Datum: midway between two 1/4-20 screws (6.35 mm) that stand 56 mm apart in a flat carousel plate; y runs to the rear.

- Job: stop a tool holder from turning, and carry two swinging fingers.
- Holder: axis at y = −32, flange 63.55 mm across. Its drive slot faces this part, 16.1 to 16.4 mm wide, floor 25 mm from the axis. The axis may sit 0.05 mm to either side. Hold the slot within 1°.
- On top, round each screw: a clamped sleeve, 9.95 mm across. The fingers slide on the same face and need support well ahead of the screws.
- The fingers' mid-plane lies 2.85 mm above that face. A spring 15.5 mm across, centred on it behind this part, can sink 0.7 mm and must not press on the carousel.
- Next pocket's boundary: x = 42.4 at y = 0, closing in by 0.158 mm per mm rearward.
- Load: 150 N rearward from a misaligned holder.
- 1,500 a year, no dies.

The slot sets the tab. At 15.8 mm wide it has 0.15 mm free on each side in the narrowest slot. On screws a full 6.35 mm across, the 6.5 mm holes let the plate shift 0.075 mm and the holder adds 0.05 mm, so it still enters. In the widest slot the holder can then turn 0.8°. Thread crests can be 0.2 mm smaller, so both need a trial. The tab stops 0.3 mm short of the slot's floor.

Thickness follows from the spring: 7.75 + 0.7 − 2.85 = 5.6 mm, ground from 6 mm plate. Wear steel of 450 HB resists the sliding fingers without heat treatment.

The outline is laser-cut. The plate is then screwed down by its own drilled holes to mill the tab, which ties the tab to the screws. Rounded reliefs beside it make room for the flange. Two lobes reach 12.5 mm ahead of the screws to support the fingers, and stay at least 0.6 mm off the flange. The ends slope at 9°, parallel to the pocket's boundary and 2.4 mm inside it. The top edges of the holes stay unchamfered, so the sleeves keep their full seat.

At 150 N the 11 mm web sees under 20 MPa.

The model, in FreeCAD:

```python
"""Key plate."""

import math

import FreeCAD as App
import Part
from FreeCAD import Vector

SLOT_FLOOR = 25  # the shallower drive slot, from the holder's axis
HOLDER_Y = -32  # the holder's axis, in front of the pivots
POCKETS = 20
HALF_POCKET = math.radians(180 / POCKETS)
PIVOT_X = 28
PLATE_T = 5.6
EDGE = 0.4  # chamfer on plate edges and bores
CORNER_R = 3
KEY_BACK_X, KEY_BACK_Y, KEY_END_Y = 38, 12.5, -1
KEY_HOLE = 6.5
LOBE_IN_X, LOBE_OUT_X, LOBE_Y = 26, 34, -12.5
TAB_W, TAB_GAP = 15.8, 0.3
TAB_Y = HOLDER_Y + SLOT_FLOOR + TAB_GAP
RELIEF_Y, RELIEF_R, RELIEF_ARC_R = 2.7, 2.75, 35
KEY_BACK_R, TAB_R = 1.5, 2


def round_corners(plate, corners):
    """Rounds the upright edge at each corner (x, y, radius) of the plate."""
    for x, y, radius in corners:
        middle = Vector(x, y, PLATE_T / 2)
        edge = min(plate.Edges, key=lambda e: e.CenterOfMass.distanceToPoint(middle))
        plate = plate.makeFillet(radius, [edge])
    return plate


def key_outline(stock=0):
    """The key plate's outline, PLATE_T thick, with stock on the tab for milling if asked."""
    right = [
        (KEY_BACK_X, KEY_BACK_Y, KEY_BACK_R),
        (KEY_BACK_X + (KEY_BACK_Y - KEY_END_Y) * math.tan(HALF_POCKET), KEY_END_Y, CORNER_R),
        (LOBE_OUT_X, LOBE_Y, CORNER_R),
        (LOBE_IN_X, LOBE_Y, CORNER_R),
        (TAB_W / 2 + stock, RELIEF_Y - stock / 3, RELIEF_R),
        (TAB_W / 2 + stock, TAB_Y - stock, TAB_R),
    ]
    left = [(-x, y, r) for x, y, r in right]
    points = [Vector(x, y, 0) for x, y, r in right]
    mirrored = [Vector(x, y, 0) for x, y, r in left]

    # clears the holder's flange
    chord = points[3] - points[4]
    sagitta = RELIEF_ARC_R - math.sqrt(RELIEF_ARC_R**2 - (chord.Length / 2) ** 2)
    mid = (points[3] + points[4]) * 0.5 + Vector(-chord.y, chord.x, 0).normalize() * sagitta
    right_arc = Part.Arc(points[3], mid, points[4]).toShape()
    left_arc = Part.Arc(mirrored[4], Vector(-mid.x, mid.y, 0), mirrored[3]).toShape()

    back = Part.makePolygon(mirrored[3::-1] + points[:4])
    tab = Part.makePolygon(points[4:] + mirrored[:3:-1])
    wire = Part.Wire(back.Edges + [right_arc] + tab.Edges + [left_arc])
    plate = Part.Face(wire).extrude(Vector(0, 0, PLATE_T))
    return round_corners(plate, right + left)


key = key_outline()
for x in (-PIVOT_X, PIVOT_X):
    key = key.cut(Part.makeCylinder(KEY_HOLE / 2, PLATE_T + 2, Vector(x, 0, -1)))

underside = [e for e in key.Edges if e.CenterOfMass.z < 0.01]
top = [e for e in key.Edges if e.CenterOfMass.z > PLATE_T - 0.01]
top_outer = [e for e in top if len(e.Vertexes) == 2]  # the bores' rims are closed circles
key = key.makeChamfer(EDGE, underside + top_outer)  # the sleeves keep their whole seat on top

result = key
Part.show(result)
```
